The sloping nose of a rover's hood has an opening through which a camera looks. Close it against rain, dust and flying grit. Volume: 40 a year.

Measure up the slope from the nose's lower bend. The opening is a symmetrical trapezium, 325.6 mm wide at 18 mm and 276.8 wide at 153.5, with corners of 6 mm radius. The frame round it is flat aluminium sheet, 1.9 thick. On its inner side, 10 mm beyond the opening is free all round.

The hood is used from 0 to 40 °C and stands in the sun. Aluminium grows 23 µm per metre and kelvin, so check yours against it. Jolts of 5 g must not loosen or crack the part. The view should stay clear, but the electronics behind needn't be on show.

Grit and jolts rule out glass, and acrylic chips more easily than polycarbonate. A flat pane of tinted polycarbonate, 4 mm thick, is routed from sheet, which needs no mould. Bare polycarbonate would scratch under the grit and yellow in the sun, so the sheet is bought with a hard coat that blocks ultraviolet on its outer face. Routing leaves the edges bare, but they lie in the frame's shade. The pane is symmetrical and would also fit the wrong way round, so the coated face keeps its marked protective film until the bonding tape goes onto it. The coat is cleaned and primed there as the tape's maker asks.

The pane lies behind the frame and overlaps the opening by 6 mm on every side. That makes it 147.5 high, 340 wide at the bottom and 287 at the top. The overlap is the seat for a bonding tape and leaves 4 mm of the free border for placing it. No screw holes are drilled, so there are none for cracks to start from.

Polycarbonate grows about 65 µm per metre and kelvin. In the sun, pane and frame can reach about 70 °C. Over 340 mm and 70 K the pane moves 1.0 mm more than the frame, or 0.5 mm at each end. A foam tape 1 mm thick can shear that far, while a hard glue line would be strained. Corners have a radius of 6 mm.

The part in build123d (millimetres):

```python
"""Window."""

from functools import cache
from build123d import *

Z = Vector(0, 0, 1)
SKIN = 1.9
HALF_L, HALF_W = 335, 178
KNEE_Z = 380
DECK_Z = 505
DECK_HALF_W = 148
BROW_X = -225
FLANK_UP = Vector(0, HALF_W - DECK_HALF_W, DECK_Z - KNEE_Z)
NOSE_UP = Vector(HALF_L + BROW_X, 0, DECK_Z - KNEE_Z)
WINDOW_T, WINDOW_SILL, WINDOW_FRAME, WINDOW_LAP = 4, 18, 10, 6


def outline(points):
    """A closed outline; a corner (x, y, r) is rounded."""
    with BuildSketch() as flat:
        with BuildLine():
            Polyline(*[p[:2] for p in points], close=True)
        make_face()
        for p in points:
            if len(p) > 2:
                fillet(flat.vertices().sort_by_distance((*p[:2], 0))[0], p[2])
    return flat.sketch


def mirrored(points):
    """The right half of an outline, from the bottom up, and its left half."""
    return [*points, *[(-p[0], *p[1:]) for p in reversed(points)]]


def end_half_width(up, s):
    """The room inside the shell at s up the slope of an end."""
    return HALF_W - SKIN * FLANK_UP.length / FLANK_UP.Z - FLANK_UP.Y * s / up.length


def window_side(grow):
    low, high = WINDOW_SILL - grow, NOSE_UP.length - WINDOW_FRAME - 3 + grow
    return [(end_half_width(NOSE_UP, s) - WINDOW_FRAME + grow, s) for s in (low, high)]


def window_outline(grow):
    return outline(mirrored([(*corner, 6) for corner in window_side(grow)]))


@cache
def make_window():
    with BuildPart() as pane:
        extrude(window_outline(WINDOW_LAP), amount=WINDOW_T, dir=Z)  # the upper face looks out and has the hard coat
    return pane.part


result = make_window()
```
